A toy parrot's head is built round a servo, and this bracket carries it on the shoulders. All places are given from the nod axis, which runs left to right. The servo is 30 mm long along that axis; behind the axis it reaches 9 mm, and 15 mm above and below. Its drive plate, 12 mm square and 1.8 mm thick on a 6 mm pillar 2.5 mm long, stands out on the left from a plane at 15.2 mm and slides in from the front. The right side has no pivot. Beneath, the shoulders offer a T-slot whose face lies 21 mm under the axis, with lips 6.04 mm apart, 2.4 mm thick, over a space 12.04 × 1.84 mm. The head turns from 7° down to 118° up, and a blocked head loads the bracket with 0.39 N m. Ornaments should pin to the sides on a 6 mm grid; a pin's short end reaches 3 mm in, and its 4.4 mm lip catches 2.1 mm from the hole's mouth. One per toy, 30,000 a year.

The servo's rear corner sweeps a radius of √(9² + 15²) = 17.5 mm. I put the top of the base 18 mm below the axis, so the head swings clear, and that leaves a base 2.9 mm thick above the shoulders.

Two cheeks rise from it. The left one grows into a block 17.8 mm square with the T-slot for the drive plate, open to the front. It stands out to 24 mm, hollow behind so that its walls stay even. The right one only passes close by the servo and stiffens the base. Both have pin holes on the grid. With their inner faces 15.3 mm from the middle, plain cheeks would make these holes about 2.9 mm deep, while a pin's lip must spring out at 2.1 mm: it would stay squeezed in the bore, and only friction would hold the ornament. So the right cheek's inner face stands 16.25 mm from the middle, and the left cheek has a groove 5 mm high behind its three holes, cut to the same 16.25 mm and running from front to back, so that the slide for the slot can form it. Weakened by groove and holes, the left cheek sees 390 / 32 = 12 MPa from the torque of a blocked head. But it also carries the head alone, from one side: a finger that stops the beak 80 mm ahead of the axis presses with 390 / 80 = 4.9 N, 17 mm beside the cheek, and this bends the cheek sideways with 4.9 × 17 / 2.6 = 32 MPa more. At 44 MPa in all, ABS begins to yield. Before the bracket is made, the front one of the left cheek's three holes must therefore go: that leaves 390 / 39 + 83 / 5.1 = 26 MPa, and two pins still keep an ornament from turning. The model below still has all three.

A square plate on a 6 mm pillar enters the shoulders' slot. With a 3.4 mm bore up its middle, the pillar sees 390 / 34 = 11 MPa when the head is blocked, which ABS bears. The mould's cavity reaches down between the cheeks, and slides form the outsides, the slot and the pillar.

The model, in FreeCAD:

```python
"""Neck bracket."""

import math
import FreeCAD as App
import Part
from FreeCAD import Vector

P = 6  # hole pitch
GAP = 0.1  # every face stands this far inside its line of the grid
HOLE, CBORE, CBORE_DEPTH = 3.8, 4.6, 0.9
THIN = P / 2  # length of a hole that takes a pin's short end
THIN_LAND = THIN - CBORE_DEPTH  # where the short end's lip catches
DRAFT, SLIDE_DRAFT = 1, 0.6
PLATE, PLATE_T, PILLAR, PILLAR_H, PLATE_BORE = 12, 1.8, 6, 2.5, 3.4
DETENT, DETENT_ROOT, DETENT_CREST, LIP_PLAY = 0.27, 0.7, 0.3, 0.02  # about 15 N on and 40 N off
LIP_CREST, LIP_RAMP, LIP_ROUND = 1.2, 3, 1.2  # where a lip's crest and its lead-in end; the radius at its mouth
SPRING_X, SPRING_Y = (-3.7, 7.7), (4.4, 5.4)  # slits let the lips spring; long, and in every slot, to keep them under 1.5% strain
RELIEF_END, RELIEF = -4.6, 1  # frees the inner end of each lip
SEAT_FROM, SEAT_PLAY, SEAT_LEAD = 5.4, 0.02, 10  # the lands that hold a seated plate: inner edge, play a side, angle of their lead-in
WAY_LENGTH = 45
SOCKET = 3 * P - 2 * GAP  # square of a block that has a T-slot
DRIVE_DEPTH = 9
BLOCK_RIM, MOUTH_WINDOW, MOUTH_WINDOW_Z = 1.5, (2.8, 1.2), -7  # a bracket's drive block is hollow behind, with windows beside its mouth
WINDOW = (2.8, 6.6)  # in a T-slot's back wall, behind the detents
DRIVE_FACE = 15.2  # from a servo's middle to the face of what slides onto its drive plate
CHEEK_FACE = DRIVE_FACE + THIN
NECK_DROP = 21
X, Y, Z = Vector(1, 0, 0), Vector(0, 1, 0), Vector(0, 0, 1)


def frame(origin=(0, 0, 0), x=X, z=Z):
    """A place, by its origin and the directions of its x and z axes."""
    return App.Placement(Vector(*origin), App.Rotation(x, z.cross(x), z, "ZXY"))


def placed(shape, place):
    return shape.transformed(place.toMatrix())


def lean(depth, angle=SLIDE_DRAFT):
    return depth * math.tan(math.radians(angle))


def brick(x, y, z):
    """A block between the two values of each coordinate."""
    (x0, x1), (y0, y1), (z0, z1) = sorted(x), sorted(y), sorted(z)
    return Part.makeBox(x1 - x0, y1 - y0, z1 - z0, Vector(x0, y0, z0))


def rectangle(wide, high, radius=0.0, z=0.0):
    """A centred outline at height z, with round corners if it has a radius."""
    x, y = wide / 2 - radius, high / 2 - radius
    corners = [(x, y), (-x, y), (-x, -y), (x, -y)]
    if not radius:
        return Part.makePolygon([Vector(u, v, z) for u, v in corners + corners[:1]])
    arcs = [Part.makeCircle(radius, Vector(u, v, z), Z, 90 * i, 90 * i + 90) for i, (u, v) in enumerate(corners)]
    edges = []
    for arc, following in zip(arcs, arcs[1:] + arcs[:1]):
        edges += [arc, Part.makeLine(arc.Vertexes[-1].Point, following.Vertexes[0].Point)]
    return Part.Wire(edges)


def drafted(place, wide, high, deep, radius=0.0, draft=DRAFT):
    """A block that stands on the place and narrows along its z."""
    inset = lean(deep, draft)
    far = rectangle(wide - 2 * inset, high - 2 * inset, radius - inset if radius else 0.0, deep)
    return placed(Part.makeLoft([rectangle(wide, high, radius), far], True, True), place)


def peg(place, diameter, length, draft):
    """A round boss or hole that stands on the place and narrows along its z."""
    return placed(Part.makeCone(diameter / 2, diameter / 2 - lean(length, draft), length), place)


def pin_hole(length):
    """Runs down from its mouth at z = 0. The counterbore takes a pin's collar, and the hole is drafted."""
    hole = peg(frame(z=-Z), HOLE + 2 * lean(length), length, SLIDE_DRAFT)
    return hole.fuse(peg(frame(z=-Z), CBORE, CBORE_DEPTH, DRAFT)).removeSplitter()


def slide_plate():
    """The male half of the slide joint, standing on z = 0."""
    r = PILLAR / 2
    side = [(r, -r), (r, -DETENT_ROOT), (r + DETENT, -DETENT_CREST), (r + DETENT, DETENT_CREST), (r, DETENT_ROOT)]
    points = [App.Rotation(Z, 90 * i).multVec(Vector(x, y, -GAP)) for i in range(4) for x, y in side]
    pillar = Part.Face(Part.makePolygon(points + points[:1])).extrude(Vector(0, 0, PILLAR_H + GAP))
    plate = Part.Face(rectangle(PLATE, PLATE, 1, PILLAR_H)).extrude(Vector(0, 0, PLATE_T))
    return pillar.fuse(plate).removeSplitter()


def plate_way():
    """The wide part of a T-slot: under the face z = 0, seated at the origin, open toward +x.
    It is drafted, but for lands round both edges of the seated plate, which leave it 0.2 degrees to rock."""
    length = WAY_LENGTH + PLATE / 2 + GAP
    grown, middle = 2 * (GAP + lean(length)), -PILLAR_H - PLATE_T / 2
    mouth, run_in = frame((WAY_LENGTH, 0, middle), Y, -X), WAY_LENGTH - PLATE / 2
    flared = 2 * (SEAT_PLAY + lean(run_in, SEAT_LEAD))
    wide, high = PLATE / 2 + SEAT_PLAY, PLATE_T / 2 + SEAT_PLAY
    way = brick((-PLATE, PLATE), (-wide, wide), (middle - high, middle + high))
    way = way.fuse(drafted(mouth, PLATE + flared, PLATE_T + flared, run_in, draft=SEAT_LEAD))
    way = way.fuse(brick((-PLATE, WAY_LENGTH), (-SEAT_FROM, SEAT_FROM), (0, -P)))
    way = way.common(drafted(mouth, PLATE + grown, PLATE_T + grown, length, draft=SLIDE_DRAFT))
    return way.removeSplitter()


def pillar_way(mouth=SOCKET / 2):
    """The narrow part of a T-slot. Its lips close on the pillar, a notch in each takes a detent, and they are rounded at the mouth."""
    tight = PILLAR / 2 + LIP_PLAY
    free = tight + DETENT
    back, turn = -free - GAP, RELIEF_END + RELIEF / 2
    top = 0.5
    relief = Part.Arc(Vector(turn, tight - RELIEF, top), Vector(RELIEF_END, tight - RELIEF / 2, top), Vector(turn, tight, top)).toShape()
    lip = Part.makePolygon([Vector(x, y, top) for x, y in [
        (turn, tight), (-DETENT_ROOT - GAP, tight), (-DETENT_CREST - GAP, free), (DETENT_CREST + GAP, free),
        (DETENT_ROOT + GAP, tight), (LIP_CREST, tight), (LIP_RAMP, free), (mouth - LIP_ROUND, free)]])
    entry = Part.makeCircle(LIP_ROUND, Vector(mouth - LIP_ROUND, free + LIP_ROUND, top), Z, 270, 330)
    start = entry.Vertexes[-1].Point
    flare = start + Vector(0.6 * math.cos(math.radians(60)), 0.6 * math.sin(math.radians(60)), 0)
    rest = Part.makePolygon([start, flare, Vector(WAY_LENGTH, flare.y + lean(WAY_LENGTH), top), Vector(WAY_LENGTH, 0, top),
                             Vector(back, 0, top), Vector(back, tight - RELIEF, top), Vector(turn, tight - RELIEF, top)])
    outline = Part.Wire([relief] + lip.Edges + [entry] + rest.Edges)
    side = Part.Face(outline).extrude(Vector(0, 0, -top - PILLAR_H))
    return side.fuse(side.mirror(Vector(0, 0, 0), Y)).removeSplitter()


def spring_slits(depth):
    """They leave the edge of each lip as a beam, which a detent pushes aside by 0.25."""
    (x0, x1), (y0, y1) = SPRING_X, SPRING_Y
    r, middle = (y1 - y0) / 2, (y0 + y1) / 2
    a, b = Vector(x0 + r, y0, 0), Vector(x1 - r, y0, 0)
    c, d = Vector(x1 - r, y1, 0), Vector(x0 + r, y1, 0)
    outline = Part.Wire([
        Part.makeLine(a, b),
        Part.Arc(b, Vector(x1, middle, 0), c).toShape(),
        Part.makeLine(c, d),
        Part.Arc(d, Vector(x0, middle, 0), a).toShape(),
    ])
    slit = Part.Face(outline).extrude(Vector(0, 0, -depth))
    return slit.fuse(slit.mirror(Vector(0, 0, 0), Y))


def t_slot():
    return plate_way().fuse(pillar_way()).removeSplitter()


def lip_holes(depth):
    """A hole through each lip of a T-slot. It ends at the slit, and leaves the spring whole"""
    holes = [Part.makeCylinder(HOLE / 2, depth, Vector(0, y, -depth)) for y in (-P, P)]
    middle = sum(SPRING_Y) / 2
    return holes[0].fuse(holes[1]).cut(brick((-P / 2, P / 2), (-middle, middle), (-depth, 0)))


def wedge(faces, floor, length):
    """The drafted room between two cheeks: faces are their distances from the middle, at the axis' height."""
    top = 30
    section = [(faces[0] - lean(floor), floor), (faces[1] + lean(floor), floor), (faces[1] + lean(top), top), (faces[0] - lean(top), top)]
    outline = Part.makePolygon([Vector(x, -length / 2, z) for x, z in section + section[:1]])
    return Part.Face(outline).extrude(Vector(0, length, 0))


NECK_WINDOWS = (-4.7, 0, 4.7)


def drive_block():
    """The block round a bracket's inward T-slot, in the slot's coordinates."""
    return Part.Face(rectangle(SOCKET, SOCKET, 3, -GAP)).extrude(Vector(0, 0, 2 * GAP - DRIVE_DEPTH))


def drive_hollow():
    """Where a T-slot faces inward, its notches, slits and holes are formed from behind, out of a pocket."""
    side = SOCKET - 2 * BLOCK_RIM
    hollow = drafted(frame((0, 0, -DRIVE_DEPTH)), side, side, DRIVE_DEPTH - P + GAP, 1.5)
    hollow = hollow.fuse(brick((-WINDOW[0] / 2, WINDOW[0] / 2), (-WINDOW[1] / 2, WINDOW[1] / 2), (-PILLAR_H - PLATE_T, -P)))
    hollow = hollow.fuse(spring_slits(DRIVE_DEPTH)).fuse(lip_holes(DRIVE_DEPTH))
    return hollow.removeSplitter()


def mouth_windows(places, reach=SOCKET / 2):
    long, wide = MOUTH_WINDOW
    return [brick((SOCKET / 2 - BLOCK_RIM - 0.2, reach), (y - long / 2, y + long / 2), (MOUTH_WINDOW_Z - wide / 2, MOUTH_WINDOW_Z + wide / 2)) for y in places]


NECK_DRIVE = frame((-DRIVE_FACE, 0, 0), -Y, X)
NECK_RIGHT_HOLES = [frame((CHEEK_FACE, y, z), Y, X) for z, ys in [(P, [0]), (0, [-P, 0, P]), (-P, [0]), (-2 * P, [-P, 0, P])] for y in ys]
NECK_LEFT_HOLES = [frame((-CHEEK_FACE, y, -2 * P), Y, -X) for y in (-P, 0, P)]
NECK_THIN = CHEEK_FACE - THIN_LAND + 0.15  # from the middle to a cheek's inner face, where pins catch behind it


def neck_room():
    return wedge((-DRIVE_FACE - GAP, NECK_THIN), THIN - NECK_DROP, 60)


def lip_groove():
    """Behind the left cheek's holes, for the lips of their pins. The slot's slide forms it from the front."""
    grown = 2 * lean(1.5 * P)
    return drafted(frame((P / 2 - NECK_THIN, -1.5 * P, -2 * P), X, Y), P + grown, 5 + grown, 3 * P, draft=SLIDE_DRAFT)


half = CHEEK_FACE - GAP
bracket = brick((-half, half), (-SOCKET / 2, SOCKET / 2), (GAP - NECK_DROP, SOCKET / 2))
bracket = bracket.makeFillet(3, [e for e in bracket.Edges if e.BoundBox.XLength > half and e.CenterOfMass.z > 0])
bracket = bracket.makeChamfer(1.5, [e for e in bracket.Edges if e.BoundBox.YLength > SOCKET / 2 and e.CenterOfMass.z < GAP - NECK_DROP + 0.01])
bracket = bracket.fuse(placed(drive_block(), NECK_DRIVE)).removeSplitter()
for tool in [neck_room(), lip_groove()] + [placed(s, NECK_DRIVE) for s in [t_slot(), drive_hollow()] + mouth_windows(NECK_WINDOWS)]:
    bracket = bracket.cut(tool)
for place in NECK_RIGHT_HOLES + NECK_LEFT_HOLES:
    bracket = bracket.cut(placed(pin_hole(THIN + 0.2), place))
bracket = bracket.fuse(placed(slide_plate(), frame((0, 0, -NECK_DROP), X, -Z))).removeSplitter()
bracket = bracket.cut(peg(frame((0, 0, -NECK_DROP - PILLAR_H - PLATE_T)), PLATE_BORE, P, DRAFT))

result = bracket.removeSplitter()
Part.show(result)
```
